- Six clamps on a feeder's stand are tightened by hand. This is the sliding cross bar of each handle.
- It passes through a 10.2 mm hole across a 19 mm round hub and slides from end to end, to get past whatever is near.
- A spring plunger in the hub presses on it with 11 to 18 N to keep it where it is put.
- Each end carries a bought 11 mm steel ball with an M4 thread about 7 mm deep and a 7.5 mm flat. The balls stop the bar in the hub, and the second goes on after the bar is through.
- Torque: 20 Nm at the hub, from a hand force of no more than 150 N at one ball.
- 7,200 a year; handled daily, and must not rust.

20 Nm from 150 N needs a lever of at least 133 mm. The bar measures 151 mm between the seats of its balls. Slid right over, its far ball stands about 147 mm from the hub's axis, and 136 N is enough.

At the hub's face that force bends the 10 mm bar with 136 x 138 mm = 18.8 Nm, or 190 MPa. Mild steel would have little left for a harder pull, so the bar is 42CrMo4, bought quenched and tempered and then turned and chrome plated.

Over the last 16 mm each end narrows to 7.5 mm, which matches the ball's flat. An M4 stub 5.5 mm long follows, with a relief at its root so that the ball seats on the shoulder. The middle stays plain and round, so the bar slides and turns freely under the plunger.

The model, in build123d:

```python
"""Lock bar."""

import math
from build123d import *

EDGE = 0.5
BAR_D, BAR_L, BAR_NECK = 10, 170, 7.5
BALL_D, BALL_THREAD, BALL_STUB = 11, 4, 5.5  # the ball ends keep the bar in its hub


def facing(sketch, way):
    """The sketch's one face, looking that way."""
    face = sketch.face()
    return face if face.normal_at().dot(way) > 0 else -face


def outline(points, plane=Plane.XZ, radius=0):
    with BuildSketch(plane) as sketch:
        with BuildLine():
            Polyline(*points, close=True)
        make_face()
        if radius:
            fillet(sketch.vertices(), radius)
    return facing(sketch.sketch, plane.z_dir)


def oblong(a0, a1, b0, b1, plane, radius=0):
    return outline([(a0, b0), (a1, b0), (a1, b1), (a0, b1)], plane, radius)


def spun(points, bore=0):
    """The half section of a turned piece from its outer contour."""
    return outline([(bore / 2, points[0][1]), *points, (bore / 2, points[-1][1])])


def ring_groove(root, z0, z1, outside):
    revolve(oblong(root / 2, outside / 2, z0, z1, Plane.XZ), Axis.Z, mode=Mode.SUBTRACT)


BALL_SEAT = math.sqrt(BALL_D ** 2 - BAR_NECK ** 2) / 2  # from a ball's middle to its flat
BAR_HALF = BAR_L / 2 - BALL_D / 2 - BALL_SEAT
BAR_RELIEF = (BALL_THREAD - 1, BAR_HALF, BAR_HALF + 1.5)
BAR_END = [(BAR_D / 2, BAR_HALF - 16), (BAR_NECK / 2, BAR_HALF - 2), (BAR_NECK / 2, BAR_HALF), (BALL_THREAD / 2, BAR_HALF), (BALL_THREAD / 2, BAR_HALF + BALL_STUB - EDGE), (BALL_THREAD / 2 - EDGE, BAR_HALF + BALL_STUB)]

with BuildPart() as bar:
    revolve(spun([(r, -z) for r, z in BAR_END[::-1]] + BAR_END), Axis.Z)
    root, z0, z1 = BAR_RELIEF
    for i in (-1, 1):
        ring_groove(root, *sorted((i * z0, i * z1)), BALL_THREAD + 1)

result = bar.part
```
